- First segment of a robot finger that picks seedlings and pots. 60 a year.
- x runs from the root hinge toward the finger's back, z along the finger.
- Root: turns on a 3 mm pin at (0, 0), in a slot 25.8 mm wide.
- Fingertip: hinges on a 3 mm pin, whose knurled end is held at (0, 44), with a tongue 9.6 mm wide and 13.4 mm round. This segment must stop it straight and at 40° of curl.
- Inside: two cranks, 9.6 mm over both, swing about the root and reach 18 mm to the front. Between them stand the nut that drives them, up to 18.7 mm from the root hinge, and its guide, up to z 4.4. A 4 mm link runs from the cranks to the fingertip. Its 2 mm pins, at (9.5, 0) and (3.8, 42.6), are driven in after assembly.
- A spring, 4 mm across and 11 long, stands at x -1.5 from z 20, between link and segment.
- A rubber pad, 20 mm long, is glued to the front from z 18.
- Pinch: up to 45 N, 78 mm from the root. Damp.

The mechanism needs a closed cover against soil, so the segment is a sleeve: 25 mm wide at the root, with a 10.2 mm channel through it. That leaves 0.3 mm on each side of the cranks, and side walls of 6 to 7 mm. At the front of the root it swells into a shield over the swinging cranks.

Such a channel inside a rounded skin can't be milled in one piece, and 60 a year don't pay for a mould. I print it in resin and ream the pivots: 3.03 mm at the root, where it turns, and 3 mm at the knuckle, where the pin is held.

The end faces are cut back by half of the curl, so that they meet the fingertip's over a broad area at both stops. Two 2.4 mm holes in one side let the link's pins be driven in. Left open, they let soil into the channel, so I have each shut with a dab of silicone at its mouth once the pins are in, before the finger goes into its slot. The dab is wiped flush with the skin, as the slot leaves only 0.4 mm on each side, and is kept out of the hole's inner end, where the pins move. A 5 mm pocket guides the spring, and a recess at least 1 mm deep keeps the pad from sliding along the finger.

The part in CadQuery (millimetres):

```python
"""Finger phalanx. A closed sleeve round the link, with a shield over the cranks. Its end faces stop the fingertip straight and curled."""

import math
import cadquery as cq

RUNNING = 0.03
PHALANX_L = 44
TIP_CURL = 40
PHALANX = [(-6, -20.1, 14.3, 12.5, 9.5, 9.5), (-3, -20.8, 15.2, 12.5, 9.5, 9.5), (0, -21, 15.5, 12.5, 9.5, 9.5), (6, -20.1, 15.3, 12.5, 9.5, 9.8), (11, -16.8, 14.8, 12.5, 8, 10),
           (16, -10.5, 14.3, 12.4, 4.5, 10), (21, -8.5, 13.7, 12.3, 2.5, 10), (PHALANX_L, -8.5, 11, 11.5, 2.5, 10), (52, -8.5, 10.6, 11.4, 2.5, 10)]
PALM_SIDE, CHANNEL_W, KNUCKLE_R, SHIELD_R, FINGER_PLAY = -8.5, 10.2, 6.7, 19.3, 0.3
PAD_SUNK = 1
PAD = (18, 20, 21)
CRANK_ARM, HEEL = 9.5, (3.8, -1.4)  # in this ratio a pinch on the outer half of the fingertip's own pad keeps the tip straight, and a larger thing is wrapped
TIP_SPRING_D = 4
TIP_SPRING_X = -1.5
TIP_SPRING_FROM = 20
TIP_SPRING_L = 11


def spread(rows, count):
    """Rows at even steps, on curves that pass through the given ones and never overshoot them."""
    steps = [max(math.dist(a[:2], b[:2]), math.dist(a[2:4], b[2:4])) for a, b in zip(rows, rows[1:])]
    rates = [[(v - u) / h for u, v in zip(a, b)] for a, b, h in zip(rows, rows[1:], steps)]
    slopes = [rates[0], *([2 * p * q / (p + q) if p * q > 0 else 0 for p, q in zip(a, b)] for a, b in zip(rates, rates[1:])), rates[-1]]
    out = []
    for i in range(count):
        s, k = i * sum(steps) / (count - 1), 0
        while k < len(steps) - 1 and s > steps[k]:
            s, k = s - steps[k], k + 1
        t, h = s / steps[k], steps[k]
        out.append([(1 + 2 * t) * (1 - t) ** 2 * a + t * (1 - t) ** 2 * h * p + t * t * (3 - 2 * t) * b + t * t * (t - 1) * h * q
                    for a, b, p, q in zip(rows[k], rows[k + 1], slopes[k], slopes[k + 1])])
    return out


def finger_section(z, front, back, half, front_r, back_r):
    """A rectangle with rounded corners, as a wire at height z."""
    f, b = (r * (1 - math.sqrt(0.5)) for r in (front_r, back_r))  # from a corner's sides to the middle of its arc
    return (
        cq.Workplane("XY", origin=(0, 0, z))
        .moveTo(front, -half + front_r)
        .threePointArc((front + f, -half + f), (front + front_r, -half))
        .lineTo(back - back_r, -half)
        .threePointArc((back - b, -half + b), (back, -half + back_r))
        .lineTo(back, half - back_r)
        .threePointArc((back - b, half - b), (back - back_r, half))
        .lineTo(front + front_r, half)
        .threePointArc((front + f, half - f), (front, half - front_r))
        .close()
        .val()
    )


LINK_ENDS = [(CRANK_ARM, 0), (HEEL[0], PHALANX_L + HEEL[1])]
FINGER_HALF = PHALANX[0][3]
CREASE_ANGLE = math.radians(180 + TIP_CURL / 2)  # each phalanx is cut back by half of the curl
CREASE = (30 * math.cos(CREASE_ANGLE), 30 * math.sin(CREASE_ANGLE))

spring, link = TIP_SPRING_X - TIP_SPRING_D / 2 - 0.7, CRANK_ARM + 3.2
channel = [(0, -10), (link, -10), (link, 4), (KNUCKLE_R + 0.9, PHALANX_L - 6), (KNUCKLE_R, PHALANX_L), (0.8, PHALANX_L), (0.8, TIP_SPRING_FROM + 6), (spring, TIP_SPRING_FROM + 6),
           (spring, 6), (PALM_SIDE - 3, 6), (PALM_SIDE - 3, 0), (0, 0)]

phalanx = cq.Workplane(obj=cq.Solid.makeLoft([finger_section(*row) for row in spread(PHALANX, 22)]))

# all that lies beyond the ears
knuckle = cq.Workplane("XZ", origin=(0, 0, PHALANX_L))
beyond = (
    knuckle.polyline([CREASE, (0, 0), (30, 0), (30, 20), (-30, 20)]).close().extrude(20, both=True)
    .cut(cq.Workplane("XZ", origin=(0, 0, PHALANX_L)).circle(KNUCKLE_R).extrude(21, both=True))
)
phalanx = phalanx.cut(beyond)

# room for the cranks under the shield, the link and the next knuckle
room = (
    cq.Workplane("XZ").circle(SHIELD_R).extrude(CHANNEL_W / 2, both=True)
    .intersect(cq.Workplane("XZ").polyline([(0, -20), (0, 6), (-20, 6), (-20, -20)]).close().extrude(CHANNEL_W, both=True))
    .union(cq.Workplane("XZ").polyline(channel).close().extrude(CHANNEL_W / 2, both=True))
    .union(cq.Workplane("XZ", origin=(0, 0, PHALANX_L)).circle(KNUCKLE_R + FINGER_PLAY).extrude(CHANNEL_W / 2, both=True))
)
phalanx = phalanx.cut(room)

# the tip spring's pocket
phalanx = phalanx.cut(
    cq.Workplane("XY", origin=(TIP_SPRING_X, 0, TIP_SPRING_FROM)).circle(TIP_SPRING_D / 2 + 0.5).extrude(TIP_SPRING_L)
)

# the pad's seat
phalanx = phalanx.cut(
    cq.Workplane("XY")
    .box(10, 40, PAD[1] + 0.4, centered=(False, True, False))
    .translate((PALM_SIDE + PAD_SUNK - 10, 0, PAD[0] - 0.2))
)

# Two pivots, and the two holes through which the link's pins are driven; silicone then shuts these at the skin.
for z, d in ((0, 3 + RUNNING), (PHALANX_L, 3)):
    phalanx = phalanx.cut(cq.Workplane("XZ", origin=(0, 0, z)).circle(d / 2).extrude(FINGER_HALF + 1, both=True))
phalanx = phalanx.cut(
    cq.Workplane("XZ", origin=(0, FINGER_HALF + 1, 0)).pushPoints(LINK_ENDS).circle(2.4 / 2).extrude(FINGER_HALF - 2)
)

result = phalanx
```
